In a hollow robot joint, the angle of the output must be read at the far end of the drive, behind the motor. This part carries that angle back and is also the way for the joint's wires, which need at least 13 mm of clear bore. Measured from its output end, a 2 mm thick flange with a 17.04 mm bore holds it at 0 to 2 mm, and an encoder ring with the same bore rests its inner lip on the other end at 136.7 mm. An M2.5 set screw in that ring presses on it from the side with 100 N. In between it passes a 17.2 mm bore and a motor shaft with an 18 mm bore that turns at 3,000 rpm, which it must not touch. We need 8,000 a year.

Only the encoder ring's inertia loads this part in twist, so a plain tube is enough. The two 17.04 mm bores set its outside at 17 mm, which leaves 0.02 mm all round for adhesive at the flange and 0.5 mm to the spinning shaft. I make the bore 15 mm. That gives the wires 2 mm more than they ask for and leaves a 1 mm wall to bear the set screw's 100 N.

Drawn 6061-T6 tube comes close to this form, but its outside can stray by about 0.1 mm, and at 17.1 mm it would not enter the 17.04 mm bores. So I start from 18 x 1.5 mm tube, which has the 15 mm bore, and have it centreless ground to 17 mm, +0/-0.02 mm. Then it is only sawn to 136.7 mm and its edges are broken by 0.3 mm, which also spares the wires. A shoulder for the encoder ring would mean turning a long thin tube; the square end does that job, because the ring's lip rests on it.

The model, in FreeCAD:

```python
"""Large sensor tube. Its axis is z, and its output end lies at z = -46."""

import FreeCAD as App
import Part
from FreeCAD import Vector

BOARD_THICK = 1.6
COVER_THICK = 3
LARGE = dict(  # axes 1 to 4
    floor=(-50, -44), tube=(7.5, 8.5),
    motor_top=67,
)
TUBE_FLANGE_THICK = 2
ROD_HIGH = 12
ENCODER_CHIP = 0.9
ENCODER_GAP = 0.5
ENCODER_HUB = 6.5
ENCODER_LIP = 0.8
OUTPUT_ENCODER_Z = ROD_HIGH + BOARD_THICK + ENCODER_CHIP + ENCODER_GAP


def ring(inner, outer, low, high, edge):
    """A plain ring about the z axis, with its end edges chamfered."""
    base = Vector(0, 0, low)
    solid = Part.makeCylinder(outer, high - low, base).cut(Part.makeCylinder(inner, high - low, base))
    return solid.makeChamfer(edge, [e for e in solid.Edges if isinstance(e.Curve, Part.Circle)])


def cover_top(size):
    return size["motor_top"] + COVER_THICK


def sensor_tube(size):
    """Its far end is the output encoder ring's shoulder."""
    low = size["floor"][1] - TUBE_FLANGE_THICK
    high = cover_top(size) + OUTPUT_ENCODER_Z + ENCODER_HUB - ENCODER_LIP
    return ring(*size["tube"], low, high, 0.3)


size = LARGE

result = sensor_tube(size)
Part.show(result)
```
